- Ties the lower ends of the two plates that carry a hoist drum, and stops two roller stays from turning.
- Datum: drum axis. The rail's centreline runs parallel to it, 95 mm below.
- The plates' inner faces are 288 mm apart, each with a 6.6 mm hole on that centreline.
- Each stay is 9.53 mm thick, starts 18 mm inside its plate and slides onto the rail by a 20.6 mm square window.
- The drum's flanges turn above it, with a radius of 76 mm.
- The hoist line pulls up to 60 N along the drum's axis. The roller is touched only by slack line.
- Wet, outdoor use; eight a year.

A square section holds the stays upright without a screw, so this is 20 x 20 profile, with 0.3 mm of play on each side in their windows. Its top lies 85 mm below the drum's axis, 9 mm clear of the flanges.

The length, 288 mm, sets the distance between the plates, so both ends are sawn square. The profile's core hole is 5.0 mm, which is the tapping size for M6. The ends therefore need only a tap, 20 mm deep, and no drilling. One screw through each plate then draws the cage together.

With only 60 N along the rail, strength does not decide the section. Slotted 6063 stock is light, and anodising protects it outdoors.

The model, in FreeCAD:

```python
"""Cage rail, along z with y up. The origin is the middle of its own centreline, 95 below the drum's axis."""

import FreeCAD as App
import Part
from FreeCAD import Vector

PITCH = {3: 0.5, 4: 0.7, 5: 0.8, 6: 1, 8: 1.25, 10: 1.5, 12: 1.75, 16: 1.5, 20: 1.5}
CAGE_GAP = 288
CAGE_RAIL = 20
RAIL_SLOT = ((3, 10), (3, 8.2), (5.5, 8.2), (5.5, 7), (2.8, 4.3))  # half a slot of the cage rail, a 20 x 20 profile
Z = Vector(0, 0, 1)
SIDES = (-1, 1)

TAP = 6  # thread in each end
TAP_DEPTH = 20
BORE = round(TAP - PITCH[TAP] + 0.01, 1)  # tapping drill, right through the rail


def rail_section():
    half = CAGE_RAIL / 2
    corner = half - 0.5
    # one side of the profile, from its right chamfer to its left one
    side = [(corner, half), *RAIL_SLOT, *[(-x, y) for x, y in RAIL_SLOT[::-1]], (-corner, half)]
    points = []
    for _ in range(4):
        points += [Vector(x, y, -CAGE_GAP / 2) for x, y in side]
        side = [(-y, x) for x, y in side]  # a quarter turn
    return Part.Face(Part.makePolygon(points + points[:1]))


rail = rail_section().extrude(CAGE_GAP * Z)
rail = rail.cut(Part.makeCylinder(BORE / 2, CAGE_GAP + 2, Vector(0, 0, -CAGE_GAP / 2 - 1), Z))
for s in SIDES:
    rail = rail.cut(Part.makeCylinder(TAP / 2, TAP_DEPTH, Vector(0, 0, s * CAGE_GAP / 2), -s * Z))

result = rail
Part.show(result)
```
